Outlet pressure of up to 0.86 MPa acts from below on this flexible wall in an air regulator, and a spring of about 400 N pushes back from above. Its rim lies on a flat floor in a bore of 32.8 mm, under a ring 1.5 mm above that floor whose lip, 28 to 29.6 mm across, reaches down to 0.95 mm; its middle is held between a seat with a groove 9.7 to 13.4 mm across and 0.6 mm deep, level with the floor, and a steel plate 20 mm across, 0.8 mm above. The middle moves 2.5 mm down and 1.5 mm up, in air with traces of mineral oil at 5 to 50 °C; 100,000 are needed a year.

Oil traces point to NBR, compression moulded. To balance 400 N at 0.86 MPa the working area must be about 465 mm². I put the crest of a single fold at a radius of 12.2 mm, which gives 468 mm², about midway between plate and ring. The fold lets the middle travel without stretching a flat sheet.

Its wall is 0.9 mm all round the fold. Over the 4 mm gap the pull is about 0.86 × 2 = 1.7 N/mm, or 1.9 MPa in the rubber. Its life in plain NBR is to be tested; a fabric ply is the fallback.

Both edges have beads, so they are held by shape as well as by squeeze. The outer one stands 1.85 mm high under a ring at 1.5 mm, a squeeze of 19%. The inner one hangs 0.6 mm down into the seat's groove, and the 1 mm web above is nipped to 0.8 mm.

CAD program (CadQuery, mm):

```python
"""Diaphragm."""

import cadquery as cq

# (radius, height) or (radius, height, corner radius)
points = [
    (5, -0.6, 0.3), (6.4, -0.6, 0.3), (6.5, 0), (10.9, 0, 1.2), (12.2, 1.9, 0.5), (13.5, 0, 1.2), (16.2, 0), (16.2, 1.85, 0.5), (15, 1.85, 0.5), (15, 1), (13.9, 1, 0.3),
    (12.2, 3.5, 1.4), (10.5, 1, 0.3), (5, 1),
]

outline = cq.Sketch().polygon([p[:2] for p in points + points[:1]])
for r, z, corner in (p for p in points if len(p) == 3):
    outline = outline.reset().vertices(cq.selectors.NearestToPointSelector((r, z, 0))).fillet(corner)
outline = outline.reset()

diaphragm = cq.Workplane("XZ").placeSketch(outline).revolve(360, (0, 0, 0), (0, 1, 0))

result = diaphragm
```
